Leads up to 11 mm thick as a bundle run through the middle of a robot joint, past a hollow motor shaft that spins at 500 rpm. A liner fixed to the slow output flange must keep them apart.

Zero is the flange's inner step, on which the liner stops. Ahead of it the flange has a hole of 17.04 mm, 1 mm deep, which opens to 18 mm and ends at the front face, 2.4 mm ahead. Behind it the shaft begins at 1.2 mm and ends at 49.6 mm, with a 16 mm bore. Just behind the step the flange is open to 27 mm, and a wave spring with a 23.2 mm bore lies there, between the step and the shaft's front bearing. The rear cover has a 15.6 mm hole from 50.4 to 52.6 mm. Nothing may touch shaft or cover.

The liner's front end should show the flange's zero angle. Load is only the leads' rubbing. 3,000 yearly.

The leads set the inside and the shaft the outside. A 13 mm bore takes the 11 mm bundle with room to move, and 1 mm of wall brings the stem to 15 mm. That leaves 0.5 mm round it in the shaft and 0.3 mm in the cover.

Aluminium keeps so thin a wall straight over 54.4 mm, and it can be turned from tube, which spares drilling a deep hole. After turning, the part is tumbled and the mouths have broken edges, because a sharp one would cut the leads as they twist.

At the front a 17 mm head is bonded into the flange. The bonded hole is only 1 mm deep, so a collar 20 mm across stops on the flange's step, squares the tube and adds bonding area. The collar is 0.7 mm thick and so stays 0.5 mm off the spinning shaft. A notch 4 mm wide and 1.5 mm deep in the head is set in line with the flange's zero.

The part in build123d (millimetres):

```python
"""Cable tube. The flange's step, zero in the brief, lies at z = 59.6 (FLANGE_LIP_Z) here; +z points to the front."""

from build123d import *

REAR_Z = 7  # cover's rear face
SEAM_BREAK = 0.2
LEAD_IN = 0.4
FLANGE_BACK_Z = 54.4
TUBE_BORE_R, TUBE_HEAD_R, TUBE_TOP_Z, NOTCH_W, NOTCH_DEPTH = 6.5, 8.5, 61.4, 4, 1.5
TUBE_R = 7.5
TUBE_COLLAR_R = 10
TUBE_COLLAR_T = 0.7
FRONT_BEARING, FRONT_BEARING_Z = (20, 27, 4, 22.4), FLANGE_BACK_Z  # 6704, floating
FRONT_SPRING = dict(outside=26.6, bore=23.2, t=0.3, height=1.2)  # 2.3 high when free
SHAFT_TOP_Z = FRONT_BEARING_Z + FRONT_BEARING[2]
FLANGE_LIP_Z = SHAFT_TOP_Z + FRONT_SPRING["height"]


def section(*corners):
    """Half section to revolve: corners (r, z), or (r, z, radius) where rounded."""
    with BuildSketch() as half:
        Polygon(*[corner[:2] for corner in corners], align=None)
        for r, z, radius in (corner for corner in corners if len(corner) == 3):
            fillet(half.vertices().sort_by_distance((r, z, 0))[0], radius)
    return Plane.XZ * half.sketch


collar_z, edge = FLANGE_LIP_Z - TUBE_COLLAR_T, 0.3
with BuildPart() as tube:
    revolve(section(
        (TUBE_BORE_R + LEAD_IN, REAR_Z), (TUBE_R - edge, REAR_Z), (TUBE_R, REAR_Z + edge), (TUBE_R, collar_z), (TUBE_COLLAR_R, collar_z), (TUBE_COLLAR_R, FLANGE_LIP_Z),
        (TUBE_HEAD_R, FLANGE_LIP_Z), (TUBE_HEAD_R, TUBE_TOP_Z - SEAM_BREAK), (TUBE_HEAD_R - SEAM_BREAK, TUBE_TOP_Z),
        (TUBE_BORE_R + SEAM_BREAK, TUBE_TOP_Z), (TUBE_BORE_R, TUBE_TOP_Z - SEAM_BREAK), (TUBE_BORE_R, REAR_Z + LEAD_IN)), Axis.Z)
    with Locations((0, 0, TUBE_TOP_Z)):  # notch, in line with the flange's zero mark
        Box(TUBE_COLLAR_R, NOTCH_W, NOTCH_DEPTH, align=(Align.MIN, Align.CENTER, Align.MAX), mode=Mode.SUBTRACT)

result = tube.part
```
